- Carries a servomotor under the oil-filled gear room of a robot's wrist and closes the hole that the motor goes in by.
- Datum: the seat in the housing, z up into the oil, origin on the motor's axis.
- Seat: 178 mm bore. Four M8 threads on a 154 mm circle, at 72°, 108°, 252° and 288° from x.
- Hole in the seat: 126 mm square with 27 mm corners, plus a 48 mm wide notch reaching x −80 for the motor's sockets.
- Motor, hanging below: 80 mm spigot with its own O-ring, a shaft seal, four M8 on a 130 mm circle at 45°, 7.5 kg, 27.5 Nm peak. Its pinion stands above.
- A gear sweeps over the plate at z 34; screw heads must pass below it.
- No oil may reach the motor.
- 1,000 needed yearly.

The motor must pass the hole, yet hang from something wider. A disc of 177.88 mm drops into the 178 mm seat with the motor already screwed to it, and its 80 mm bore centres the motor.

Oil has four ways past the plate. The motor's O-ring seals the bore, and its shaft seal keeps out the oil that stands at the shaft. A groove for 2 mm cord, milled in the underside, runs round the hole and its notch, with its centre line at least 3.5 mm outside them. The motor's threads are blind: 13 mm of thread and 2 mm of drill in a 19 mm plate leave 4 mm of metal, and 2 mm at the drill's point. The four fixing screws stand outside the groove.

The 19 mm thickness and 8 mm screw heads reach z 27, which leaves 7 mm under the gear.

C45, turned from a sawn disc, suits the round fits and takes good threads. It is blackened, as oil covers only its top.

The part in FreeCAD (millimetres):

```python
"""Motor plate."""

import math
import FreeCAD as App
import Part
from FreeCAD import Vector

PITCH = {3: 0.5, 4: 0.7, 5: 0.8, 6: 1, 8: 1.25, 10: 1.5, 12: 1.75, 16: 2, 20: 2.5, 24: 3}
CLEARANCE = {3: 3.4, 4: 4.5, 5: 5.5, 6: 6.6, 8: 9, 10: 11, 12: 13.5, 16: 17.5}
GROOVE_WIDTH = 2.5
GROOVE_DEPTH = 1.6

# The wrist motor
PILOT = 80
MOTOR_CIRCLE = 130
MOTOR_M = 8


def every(count, start=0.0):
    return tuple(start + 360 * k / count for k in range(count))


def polar(r, angle):
    return r * math.cos(math.radians(angle)), r * math.sin(math.radians(angle))


def ring(d, angles):
    """Spots on a circle about Z."""
    return [Vector(*polar(d / 2, angle), 0) for angle in angles]


def belt_ways(circles):
    """The angle at which a belt leaves each circle."""
    return [math.degrees(math.atan2(b[1] - a[1], b[0] - a[0]) - math.acos((a[2] - b[2]) / math.dist(a[:2], b[:2])))
            for a, b in zip(circles, [*circles[1:], circles[0]])]


def belt(circles, inset=0.0):
    """The face inside a belt that runs anticlockwise round circles (u, v, radius)."""
    circles = [(u, v, r - inset) for u, v, r in circles]
    ways = belt_ways(circles)

    def on(c, angle):
        return Vector(c[0], c[1], 0) + Vector(*polar(c[2], angle), 0)

    edges = []
    for k, c in enumerate(circles):
        turn = (ways[k] - ways[k - 1]) % 360
        edges.append(Part.Arc(on(c, ways[k - 1]), on(c, ways[k - 1] + turn / 2), on(c, ways[k])).toShape())
        edges.append(Part.LineSegment(on(c, ways[k]), on(circles[(k + 1) % len(circles)], ways[k])).toShape())
    return Part.Face(Part.Wire(edges))


def tap_drill(m, depth, inner):
    """Diameter and depth of the hole under a thread."""
    return round(m - PITCH[m] + 0.01, 1), depth + inner


MOTOR_PLATE_D, MOTOR_PLATE_T = 178, 19
MOTOR_PLATE_SPOTS = ring(154, (72, 108, 252, 288))
PLATE_GROOVE = [(36, -36, 27), (36, 36, 27), (-36, 36, 27), (-75, 19, 5), (-75, -19, 5), (-36, -36, 27)]
PLATE_GROOVE_INSET = -3.5
EDGE = 0.5

# Plate with its pilot bore, all round edges broken
plate = Part.makeCylinder((MOTOR_PLATE_D - 0.12) / 2, MOTOR_PLATE_T)
plate = plate.cut(Part.makeCylinder(PILOT / 2, MOTOR_PLATE_T + 2, Vector(0, 0, -1)))
plate = plate.makeChamfer(EDGE, [e for e in plate.Edges if isinstance(e.Curve, Part.Circle)])

tools = []

# screws
for spot in MOTOR_PLATE_SPOTS:
    tools.append(Part.makeCylinder(CLEARANCE[8] / 2, MOTOR_PLATE_T + 2, spot - Vector(0, 0, 1)))

# motor screws: a thread in the wall of an oil room, its drill stops short
thread_depth = 13
core, hole = tap_drill(MOTOR_M, thread_depth, 1.6 * PITCH[MOTOR_M])
for spot in ring(MOTOR_CIRCLE, every(4, 45)):
    start = spot - Vector(0, 0, 1)
    thread = Part.makeCylinder(MOTOR_M / 2, thread_depth + 1, start)
    tools.append(thread.fuse(Part.makeCylinder(core / 2, hole + 1, start)))

plate = plate.cut(tools)

# seal groove
outer, inner = (belt(PLATE_GROOVE, PLATE_GROOVE_INSET + s * GROOVE_WIDTH / 2).extrude(Vector(0, 0, GROOVE_DEPTH))
                for s in (-1, 1))
plate = plate.cut(outer.cut(inner))

result = plate
Part.show(result)
```
